A servo motor drives a ball screw through a coupling, and this part joins the motor to the screw's bearing block. Distances are from the motor's face, along the shaft.

The motor has a 60 mm square flange, a centring pilot 50 mm across and 3 mm long, and four 5.5 mm holes on a 70 mm circle. The bearing block's face is at 78 mm. It carries a round spigot, 50 mm across and 6 mm long, and four M5 threads on the same circle. The coupling, 25 mm across, lies between 16 and 50 mm. Its two set screws, at 21 and 45 mm, are tightened from above once everything is in place.

The table's surface is 34 mm below the axis. Peak torque is 3.8 N m. An earth wire with an M4 lug ends here. Yearly need: 12.

Motor and screw must share one axis, so a single 50 mm bore runs right through and centres on both the pilot and the spigot. It leaves 12.5 mm round the coupling.

The block is 62 mm square and 78 mm long, which keeps it 3 mm off the table and leaves 6 mm of wall beside the bore. Four long M5 screws pass from the motor's flange through the housing into the bearing block, so the housing needs no threads for them. Their holes are 6.6 mm, to allow for a drill that wanders over 78 mm. At peak torque the four share 3.8 / 0.035 = 109 N.

Two 7 mm holes in the top pass the M4 set screws and their key, but keep fingers off the turning coupling, which lies 31 - 12.5 = 18.5 mm below the top. ISO 13857 asks for 80 mm behind a round hole of 10 to 12 mm, so 11 mm holes would fall 61.5 mm short. Up to 8 mm it asks for only 5 mm, and a 7 mm hole stays below that limit even if the drill cuts a little large. An M4 thread in the front takes the earth lug. The housing is milled from 6061-T6 and anodised.

The model, in build123d:

```python
"""Motor housing."""

import math
from functools import cache
from build123d import *

UP = (0, 0, 1)
RIGHT = (1, 0, 0)
LEFT = (-1, 0, 0)
FRONT = (0, -1, 0)
HANG = (Align.CENTER, Align.CENTER, Align.MAX)
CLEAR = {3: 3.4, 4: 4.5, 5: 5.5, 6: 6.6, 8: 9}  # ISO 273 clearance holes
LEAD_IN = 0.5


def ring(d, count, start=0):
    """Points on a bolt circle."""
    return [(d / 2 * math.cos(a), d / 2 * math.sin(a)) for a in (math.radians(start + 360 * k / count) for k in range(count))]


def across(points, x):
    return [(x, y, z) for y, z in points]


SERVO_PILOT = 50
SERVO_SCREWS = ring(70, 4, 45)
HOUSING_L = 78
HOUSING = 62
COUPLING_SCREWS = (21, 45)
HOUSING_EARTH = 50


def facing(way, points):
    """A place at each point, with its z along the way."""
    return [Plane(origin=p, z_dir=way).location for p in points]


def drilled(way, points, d, depth):
    """Holes into the face that looks along the way."""
    with Locations(*facing(way, points)):
        Cylinder(d / 2, depth, align=HANG, mode=Mode.SUBTRACT)


def flared(way, points, small, large):
    with Locations(*facing(way, points)):
        Cone(small / 2, large / 2, (large - small) / 2, align=HANG, mode=Mode.SUBTRACT)


def seat(way, points, d, depth):
    """A fitting bore with its lead-in."""
    drilled(way, points, d, depth)
    flared(way, points, d, d + 2 * LEAD_IN)


def rounded(a, b, radius, plane=Plane.XY, at=(0, 0)):
    with BuildSketch(plane) as shape:
        with Locations(at):
            RectangleRounded(a, b, radius)
    return shape.sketch


@cache
def make_motor_housing():
    with BuildPart() as housing:
        extrude(rounded(HOUSING, HOUSING, 4, Plane.YZ), HOUSING_L)
        for way, x in ((LEFT, 0), (RIGHT, HOUSING_L)):  # one bore centres the motor and sits on the bearing block's spigot
            seat(way, [(x, 0, 0)], SERVO_PILOT, HOUSING_L)
        drilled(LEFT, across(SERVO_SCREWS, 0), CLEAR[6], HOUSING_L)
        drilled(UP, [(x, 0, HOUSING / 2) for x in COUPLING_SCREWS], 7, HOUSING / 2)  # a key reaches the coupling, a finger doesn't
        drilled(FRONT, [(HOUSING_EARTH, -HOUSING / 2, 0)], 4, HOUSING / 2)
    return housing.part


result = make_motor_housing()
```
